- Holds the line sensors of a small toy robot at their height, and keeps the emitters' light from reaching the receivers except by way of the paper.
- Datum: on the paper, in the middle of the four sensors; x rear, z up, mm.
- Infrared emitters (940 nm) at (−2.25, ±6.5), receivers at (2.25, ±6.5): 3 mm bodies looking down, lens tips at z 4.0, flanges 3.8 diameter from z 8.2 to 9.2, leads up to the board.
- Chassis floor: z 1.8 to 3.0, with two slots 10.1 long (x) and 5.6 wide, centred at (0, ±6.5).
- Circuit board: underside at z 15.
- Keep clear of a 9 mm push button at x 8.2, y 0.
- No load but the board's light hold-down; dust from below.
- Yearly need: 200,000.

Stray light has three ways from emitter to receiver: between the bodies, over their tops and through the floor's slots.

- **Between:** each sensor stands in its own well, 3.2 mm at the lens and 3.9 mm at the flange. The wall between two lenses is 1.3 mm and ends at z 3.6, 0.4 mm below their tips. Below that the two wells open into one slot toward the paper.
- **Over the top:** a wall rises between the leads to the board. It is 1.2 mm thick at its foot, and about 0.5 mm where the wells' pins hollow it.
- **Floor:** a plug fills each slot. Above it the tower is 0.4 mm wider than the slot all round, so it sits on the floor while the board holds it down.

The step in each well is the flange's seat, which sets the lens height. A 1.2 mm bridge ahead of the button makes one piece of both towers.

The ABS must be coloured with carbon black, which stops the emitters' 940 nm at these walls; many black dyes let near infrared through. The mould parts at the shoulder, and pins from both halves meet at the seats.

CAD program (FreeCAD, mm):

```python
"""Sensor shroud. Four black wells, and two walls up to the board, keep the emitters' light from the receivers.

The origin lies on the paper, 10 mm behind the brief's datum: the sensors' middle is at x = -10."""

import FreeCAD as App
import Part
from FreeCAD import Vector
from math import radians, tan

DRAFT, RIB_DRAFT = 1, 0.7
FLOOR_Z, FLOOR_TOP = 1.8, 3
MAIN_Z = 15
SENSOR_X, SENSOR_Y, SENSOR_PAIR, SENSOR_Z, TOWER_R, TOWER_TOP = -10, 6.5, 4.5, 4, 3.2, 9.2
LED_D = 3
LED_FLANGE = 3.8
LED_H = 5.2
UP = Vector(0, 0, 1)
DOWN = Vector(0, 0, -1)
SIDES = (-1, 1)


def peg(at, way, d, length, draft):
    """A round peg, boss or hole that is d across at its start and narrows by the draft."""
    return Part.makeCone(d / 2, d / 2 - length * tan(radians(draft)), length, Vector(*at), way)


def slab(xs, ys, zs, draft):
    """A box between the given limits that narrows by the draft toward its top."""
    (x0, x1), (y0, y1), (z0, z1) = xs, ys, zs
    outlines = []
    for z, inset in ((z0, 0), (z1, (z1 - z0) * tan(radians(draft)))):
        outlines.append(Part.makePolygon([
            Vector(x0 + inset, y0 + inset, z),
            Vector(x1 - inset, y0 + inset, z),
            Vector(x1 - inset, y1 - inset, z),
            Vector(x0 + inset, y1 - inset, z),
            Vector(x0 + inset, y0 + inset, z),
        ]))
    return Part.makeLoft(outlines, True, True)


def prism(side, z, radius, way, length, draft):
    """A sensor tower's outline drawn out along way, narrowing by the draft."""
    start = sensor_tower(side, z, radius)
    end = sensor_tower(side, z + way.z * length, radius - length * tan(radians(draft)))
    return Part.makeLoft([start, end], True, True)


def sensor_tower(side, z, radius):
    x0, x1 = SENSOR_X - SENSOR_PAIR / 2, SENSOR_X + SENSOR_PAIR / 2
    y = side * SENSOR_Y
    a, b = Vector(x0, y - radius, z), Vector(x1, y - radius, z)
    c, d = Vector(x1, y + radius, z), Vector(x0, y + radius, z)
    return Part.Wire([
        Part.LineSegment(a, b).toShape(),
        Part.Arc(b, Vector(x1 + radius, y, z), c).toShape(),
        Part.LineSegment(c, d).toShape(),
        Part.Arc(d, Vector(x0 - radius, y, z), a).toShape(),
    ])


def sensors():
    """The emitters, then the receivers."""
    return [(SENSOR_X + t * SENSOR_PAIR / 2, s * SENSOR_Y) for t in SIDES for s in SIDES]


solids = []
for s in SIDES:
    solids.append(prism(s, FLOOR_TOP, TOWER_R, UP, TOWER_TOP - FLOOR_TOP, RIB_DRAFT))
    solids.append(slab((SENSOR_X - 0.6, SENSOR_X + 0.6), (s * SENSOR_Y - 3, s * SENSOR_Y + 3), (TOWER_TOP, MAIN_Z), RIB_DRAFT))
    solids.append(prism(s, FLOOR_TOP, TOWER_R - 0.5, DOWN, FLOOR_TOP - FLOOR_Z, 3))
solids.append(slab((SENSOR_X - 3.1, SENSOR_X - 1.9), (-4.2, 4.2), (FLOOR_TOP, TOWER_TOP), RIB_DRAFT))
shroud = solids[0].multiFuse(solids[1:]).removeSplitter()

for x, y in sensors():
    shroud = shroud.cut(peg((x, y, SENSOR_Z + LED_H - 1), UP, LED_FLANGE + 0.1, 9, -RIB_DRAFT))
    shroud = shroud.cut(peg((x, y, SENSOR_Z + LED_H - 1), DOWN, LED_D + 0.2, 6, -RIB_DRAFT))
for s in SIDES:
    shroud = shroud.cut(prism(s, SENSOR_Z - 0.4, LED_D / 2 + 0.2, DOWN, 2, -DRAFT))

result = shroud.removeSplitter()
Part.show(result)
```
